Housing body for an optical speed and height probe that looks down at a rail from a measuring trolley.

- Sensor: Ø60 at most. It hangs from the housing's cap and reaches 151 mm below the body's upper end.
- Cap: enters the upper end by 16 mm. Three M4 screws hold it, evenly spaced, 8 mm below that end.
- Window collar: enters the lower end by 16 mm and is glued. Leave at least 10 mm between it and the sensor.
- Cap and collar are turned to suit the body's bore.
- Clamp: a slit ring with a Ø100.1 bore, 20 mm high, grips the outside. The housing must slide and turn in it for setting.
- Load: the 0.62 kg sensor and the end fittings, with shocks from rail joints.
- Rain, dust and brake grit.
- Make 12 a year.

Sliding and turning in a round clamp asks for a plain cylinder, Ø100 outside. It is turned from 6061-T6, which gives the clamp an even surface and both end fittings a true bore.

The length is 180 mm: 151 for the sensor, 16 for the collar and 13 of free space between them. The bore is Ø92, which leaves 16 mm round the sensor. The wall is 4 mm, and the body weighs π × 96 × 4 × 180 mm³ × 2.7 g/cm³ = 0.59 kg.

Three Ø4.5 holes, 8 mm from the upper end, pass the cap's screws. The threads are in the cap, so the wall needs none. The lower end has no holes, because its collar is glued. There is no flange or step outside, so the clamp can grip anywhere below the screws.

The model, in FreeCAD:

```python
"""Probe tube. It stands on z = 0 with its lower end; the cap's end is at z = PROBE_L."""

import math
import FreeCAD as App
import Part
from FreeCAD import Vector

PROBE_D = 100
PROBE_WALL = 4
PROBE_L = 180
CLEAR = {3: 3.4, 4: 4.5, 5: 5.5, 6: 6.6, 8: 9, 12: 13}


def polar(radius, degrees):
    return radius * math.cos(math.radians(degrees)), radius * math.sin(math.radians(degrees))


PROBE_BORE = PROBE_D - 2 * PROBE_WALL
PROBE_SCREW_Z = 8
PROBE_SCREWS = [Vector(*polar(1, a), 0) for a in (30, 150, 270)]

tube = Part.makeCylinder(PROBE_D / 2, PROBE_L)
tube = tube.cut(Part.makeCylinder(PROBE_BORE / 2, PROBE_L))
for direction in PROBE_SCREWS:
    # from the tube's axis outwards, through one side of the wall
    hole = Part.makeCylinder(CLEAR[4] / 2, PROBE_D, Vector(0, 0, PROBE_L - PROBE_SCREW_Z), direction)
    tube = tube.cut(hole)

result = tube
Part.show(result)
```
